A lift's mast must stop rising when it touches a ceiling or cable tray. A floating cap on top of the mast does the sensing; design the cap.

Datum: a switch's axis and the top face of the mast's head plate, 216 × 122 mm, its middle 1 mm forward.
- Four sprung stems at x ±55, y ±24 carry the cap. Each ends in an M4 thread, 36.5 mm above the plate. They fit loosely, can sink 6 mm, and can't rise.
- The switch's plunger touches the cap's underside and opens the circuit after 1.5 mm.
- The cap must overhang the plate by at least 8 mm all round, and work when only its edge is touched.
- With the mast down, screw heads beside the plate stand 1 mm above it. The cap must clear them when pressed.
- Springs: 8 N each at rest.
- 400 a year.

The difficult case is a touch at the edge. The cap then tips about the far pair of stems, and the middle sinks less than the edge does. At the end, 127 mm out, the middle moves 55 / 182 = 0.30 of the edge's travel, so the switch opens after 5 mm. At the long side the ratio is 24 / 96, which makes 6 mm. In both cases the near stems sink only 3 mm of their 6.

This works only if the cap stays flat. I fold 1.5 mm DC01 sheet into a shallow lid, 254 × 144 mm, whose 24 mm skirt stiffens all four edges. The skirt ends 14 mm above the head plate, so a full 6 mm press on the middle still clears the screw heads by 7 mm. An edge pressed until the near stems bottom sinks further: 6 × 182 / 110 = 9.9 mm at the end, and 6 × 96 / 48 = 12 mm at the long side. This sets the skirt's depth: at 28 mm it would come down as far as 3 mm below the tops of the heads, and at 24 mm it clears them by 1 mm.

The corners are relieved and left open, so the blank needs only laser and press brake, no welding. Four 4.5 mm holes take the stem screws. It is powder-coated.

CAD program (OpenSCAD, mm):

```openscad
// Sensor cap. x and y are from the switch's axis; z = 0 is the cap's top face, 38 mm above the head plate.

$fn = 96;
eps = 0.01;

CLEAR = 4.5; // M4

SENSOR = [254, 144, 24]; // a deeper skirt would meet the screw heads when an edge is pressed
COVER_T = 1.5;
STEM_HOLES = [for (x = [55, -55], y = [24, -24]) [x, y]]; // for the stems' screws; the stems are loose in the head plate, so that the cap tips when its edge is touched

x = SENSOR[0] / 2;
y = SENSOR[1] / 2;
h = SENSOR[2];
g = 2 * COVER_T + 0.2;

// Bend and wall on the +Y side, inside radius t; top and bottom are half widths.
module flange(t, reach, top, bottom) {
    r = 2 * t;
    c = reach - r;
    step = 360 / $fn;
    shoulder = top + (bottom - top) * r / (2 * g);

    // bend, run on by eps into the top plate and the wall
    rotate([90, 0, 90])
        linear_extrude(height = 2 * top, center = true)
            polygon(concat(
                [[c - eps, -t], [c - eps, 0]],
                [for (a = [90 : -step : 0]) [c + r * cos(a), r * sin(a) - r]],
                [[reach, -r - eps], [reach - t, -r - eps]],
                [for (a = [0 : step : 90]) [c + t * cos(a), t * sin(a) - r]]
            ));

    // wall
    translate([0, reach, 0])
        rotate([90, 0, 0])
            linear_extrude(height = t)
                polygon([
                    [-shoulder, -r], [shoulder, -r], [bottom, -2 * g],
                    [bottom, -h], [-bottom, -h], [-bottom, -2 * g]
                ]);
}

module ends() {
    flange(COVER_T, x, y - g, y - 2);
}

module sides() {
    flange(COVER_T, y, x - g, x);
}

module top_plate() {
    translate([0, 0, -COVER_T])
        linear_extrude(height = COVER_T)
            difference() {
                square([2 * (x - 2 * COVER_T), 2 * (y - 2 * COVER_T)], center = true);
                for (p = STEM_HOLES)
                    translate(p) circle(d = CLEAR);
            }
}

union() {
    top_plate();
    for (angle = [0, 180])
        rotate([0, 0, angle]) sides();
    for (angle = [90, -90])
        rotate([0, 0, angle]) ends();
}
```
